This link turns the corner between the elbow joint of a robot arm and its forearm. Origin: on the joint's axis, at the face of its output.

- Joint side: a spigot 103.9 mm across and 13 long enters the link. It has twelve radial M4 threads 6 mm from the face, and a 3 mm radial pin 4 mm from it, on the side away from the forearm. A silicone band 12 mm wide and 2 thick must lie flush over the screws at 120 mm diameter.
- Forearm side: its axis is square to the joint's, 56 mm above the face; its end face is 100 mm out. Its spigot is 69.9 mm across and 18 long, with six radial M4 threads 9 mm from the face and a like pin on the side toward the joint.

Peak torque is 200 N m about the joint's axis, which leaves 160 N m of bending at the forearm's face. Three thin leads with plugs pass inside. It is seen and touched by people. 100 a year.

A hollow bend between two sockets at right angles cannot be turned, and milling its inside would need awkward reach. For 100 a year it is sand-cast in A356 with a core; only the sockets and holes are machined.

The outside runs smoothly from 120 mm diameter at the joint to 78 at the forearm, with no edge to pinch a hand. The wall is 4 to 5 mm in the bend and thicker toward both sockets, where stock is bored away.

The sockets are bored to 104 and 70 mm, each 1 mm deeper than its spigot, so the faces meet first. An open notch in each takes the pin and allows only one position. The countersunk screws lie below the surface, and a rebate 2 mm deep takes the band.

The forearm socket is the thin place, 78 mm outside and 70 inside. With its six screw holes taken off, 160 N m gives about 12 MPa. It is painted after machining, with both sockets and their end faces masked, as paint would fill the 0.05 mm of play round the spigots.

The part in build123d (millimetres):

```python
"""Elbow."""

import math
from types import SimpleNamespace as Sizes
from build123d import *

ELBOW_OFFSET = 124
FORE_SPIGOT_R = 35
FORE_SPIGOT = 18
ELBOW_REACH, ELBOW_END_R, ELBOW_WALL = 100, 39, 5
BAND_T = 2
KEY_PIN = (3, 8)
KEY_NOTCH = (3.2, 6.5)
LARGE = Sizes(
    name="Large", r=60, wall=5, seam=68, branch=72, top=80, rim=47, crown=12,
    socket_r=52, spigot=13, band=12, screw_in=6, radial=12, radial_m=4, radial_l=12,
    seat=-49, flange_r=55, flange_t=9, bolts=12, bolt_r=51, bolt_m=4, bolt_l=16, body_r=45, body_end=-25,
    out_z=-70, out_r=38, out_bolt_r=28.5, out_m=5, out_l=16, web=7, recess_r=40, head_room_r=35, head_room=15,
    in_z=-22, in_r=35, in_bolt_r=31, in_bore_r=14.5, hub_t=5,
    ring_top=-22, carrier_r=42, carrier_t=5, carrier_bolt_r=49.5, carrier_l=12,
    stack=(-11, 14), coil=5, stator_r=38, gap_r=28, rotor_bore_r=20, window=(14, 7),
    bearing_z=22, bearing_r=(15, 21), end_z=31, tail_r=15, shaft_bore_r=11, tube_r=9.5,
    brake_r=34, brake_t=16, post_r=38, posts=(25, 8, 6), board_r=48, board_hole_r=15, track_r=(16, 23),
    core_d=3, motor_d=2.2, bus_d=3, lanes=((-2, -1.2), (2, -1.2), (0, 2.4)),  # cores of 2.5 and 1.5 mm2
)
CLEARANCE = {2.5: 2.9, 3: 3.4, 4: 4.5, 5: 5.5, 6: 6.6, 8: 9}
HEAD_D = {2.5: 4.5, 3: 5.5, 4: 7, 5: 8.5, 6: 10, 8: 13}
UP, DOWN = (Align.CENTER, Align.CENTER, Align.MIN), (Align.CENTER, Align.CENTER, Align.MAX)
X, Y, Z = Vector(1, 0, 0), Vector(0, 1, 0), Vector(0, 0, 1)


def polar(r, angle):
    return r * math.cos(math.radians(angle)), r * math.sin(math.radians(angle))


def outline(points, plane=Plane.XZ):
    """A closed sketch through the points; a third number rounds that corner, or chamfers it if it is negative."""
    turn = sum(a[0] * b[1] - b[0] * a[1] for a, b in zip(points, [*points[1:], points[0]]))
    with BuildSketch(plane) as sketch:
        Polygon(*[p[:2] for p in points[:: 1 if turn > 0 else -1]], align=None)
        for u, v, size in (p for p in points if len(p) > 2 and p[2]):
            corner = sketch.vertices().sort_by_distance((u, v, 0))[0]
            fillet(corner, size) if size > 0 else chamfer(corner, -size)
    return sketch.sketch


def ring(inner, outer, low, high, edge=0):
    """The section of a plain ring, for a revolve."""
    return outline([(inner, low, -edge if inner else 0), (outer, low, -edge), (outer, high, -edge), (inner, high, -edge if inner else 0)])


def round_about(r, count, z, frame=Location()):
    """Mouths of radial holes in a cylinder about the frame's z."""
    return [Plane(frame * Rot(0, 0, (k + 0.5) * 360 / count) * Plane((r, 0, z), Z, X).location) for k in range(count)]


def plain(mouths, d, depth, through=True, ream=False, sink=0, bore=None):
    """Drilled or reamed holes; sink is a countersink's diameter, bore a counterbore's diameter and depth."""
    return Sizes(mouths=mouths, d=d, depth=depth, through=through, ream=ream, sink=sink, bore=bore, tap=0, thread=0, pitch=0)


def clearing(mouths, m, depth, sunk=False, bore=0):
    return plain(mouths, CLEARANCE[m], depth, sink=round(2.24 * m + 0.1, 1) * sunk, bore=(HEAD_D[m] + 1, bore) if bore else None)


def drill(*sets):
    """Cuts sets of holes in the part that is being built."""
    for h in sets:
        with Locations(*[mouth.offset(0.5) for mouth in h.mouths]):
            Cylinder((h.tap if h.tap and h.through else h.d) / 2, h.depth + 0.5, align=DOWN, mode=Mode.SUBTRACT)
            if h.tap and not h.through:
                Cylinder(h.tap / 2, h.thread + 0.5, align=DOWN, mode=Mode.SUBTRACT)
            if h.bore:
                Cylinder(h.bore[0] / 2, h.bore[1] + 0.5, align=DOWN, mode=Mode.SUBTRACT)
            if h.sink:
                Cone(1, h.sink / 2 + 0.5, h.sink / 2 - 0.5, align=DOWN, mode=Mode.SUBTRACT)


def socket_holes(j, mouth, r=None):
    r = (r or j.r - BAND_T) - 0.25
    return clearing(round_about(r, j.radial, -j.screw_in, mouth), j.radial_m, r - j.socket_r + 1, sunk=True)


def key_notch(r, mouth):
    """Cuts the notch for a spigot's radial pin right through the wall of a socket of radius r."""
    with Locations(mouth * Pos(-r, 0, 1)):
        Box(2 * KEY_PIN[1], KEY_NOTCH[0], KEY_NOTCH[1] + 1, align=DOWN, mode=Mode.SUBTRACT)


def socket_cuts(j):
    """Sections of the bore that takes a spigot and of the rebate that takes the band, below a mouth at z = 0."""
    bore = outline([(0, -j.spigot - 1), (j.socket_r, -j.spigot - 1), (j.socket_r, -0.6), (j.socket_r + 0.6, 0), (0, 0)])
    return bore, ring(j.r - BAND_T, j.r + 6, -j.band, 1)


ELBOW_Z = ELBOW_OFFSET - LARGE.seam  # the forearm's axis above the socket's mouth
ELBOW_END = Plane((ELBOW_REACH, 0, ELBOW_Z), Z, X).location
ELBOW_MOUTH = Rot(180, 0, 0)
ELBOW_BEND = [((60, 12), (-60, 12)), ((60.5, 13.5), (-58, 35)), ((62, 15.2), (-44, 63)), ((65, 16.5), (-16, 85)), ((70, 17), (28, 94.5)), ((80, 17), (80, 95))]
ELBOW_HOLES = [
    socket_holes(LARGE, ELBOW_MOUTH),
    clearing(round_about(ELBOW_END_R - 0.3, 6, -FORE_SPIGOT / 2, ELBOW_END), 4, 6, sunk=True),
]


def elbow_body(inner=False, stock=0):
    """The bend from the elbow's socket to the forearm's tube: round sections, each from the bend's inside to its outside."""
    walls = (LARGE.r - LARGE.socket_r + 3, 8, 6, ELBOW_WALL, ELBOW_WALL, ELBOW_END_R - FORE_SPIGOT_R + 3)
    rounds = []
    for (a, b), wall in zip(ELBOW_BEND, walls):
        a, b = Vector(a[0], 0, a[1]), Vector(b[0], 0, b[1])
        rounds.append(Wire.make_circle((a - b).length / 2 - wall * inner, Plane((a + b) / 2, a - b, (a - b).cross(Y))))
    with BuildPart() as body:
        add(Solid.make_loft(rounds))
        with Locations((0, 0, LARGE.band)):
            Cylinder(LARGE.r - walls[0] * inner, LARGE.band + stock, align=DOWN)
        start = ELBOW_BEND[-1][0][0]
        with Locations(Plane((start, 0, ELBOW_Z), -Z, X)):
            Cylinder(ELBOW_END_R - walls[-1] * inner, ELBOW_REACH - start + stock, align=UP)
    return body.part


LEAD_ANGLE = 105  # of the motor's socket on a circuit board inside the joint; the board's sockets shape nothing here


def board_socket(plug, at, facing):
    """The middle of its row of pins, and the way its mouth faces."""
    return Sizes(plug=plug, at=at, facing=facing, place=Pos(*at) * Rot(0, 0, facing))


def facing_tube(plug, r, angle):
    return board_socket(plug, polar(r, angle), angle + 180)


LARGE.sockets = {
    "tube power": facing_tube("XT30", 34, 270), "branch power": board_socket("XT30", (19, 0), 0), "wrist power": facing_tube("Micro-Fit", 28, 220),
    "tube bus": facing_tube("GH", 22, 180), "branch bus": board_socket("GH", (28, -13), 0), "motor": board_socket("MR30", polar(20, LEAD_ANGLE), LEAD_ANGLE),
}

with BuildPart() as elbow:
    add(elbow_body())
    add(elbow_body(inner=True, stock=1), mode=Mode.SUBTRACT)
    for cut in socket_cuts(LARGE):
        revolve(ELBOW_MOUTH * cut, mode=Mode.SUBTRACT)
    bore = outline([(0, -FORE_SPIGOT - 1), (FORE_SPIGOT_R, -FORE_SPIGOT - 1), (FORE_SPIGOT_R, -0.6), (FORE_SPIGOT_R + 0.6, 0), (0, 0)])
    revolve(ELBOW_END * bore, Axis((0, 0, ELBOW_Z), X), mode=Mode.SUBTRACT)
    key_notch(LARGE.socket_r, ELBOW_MOUTH)
    key_notch(FORE_SPIGOT_R, ELBOW_END)
    drill(*ELBOW_HOLES)

result = elbow.part
```
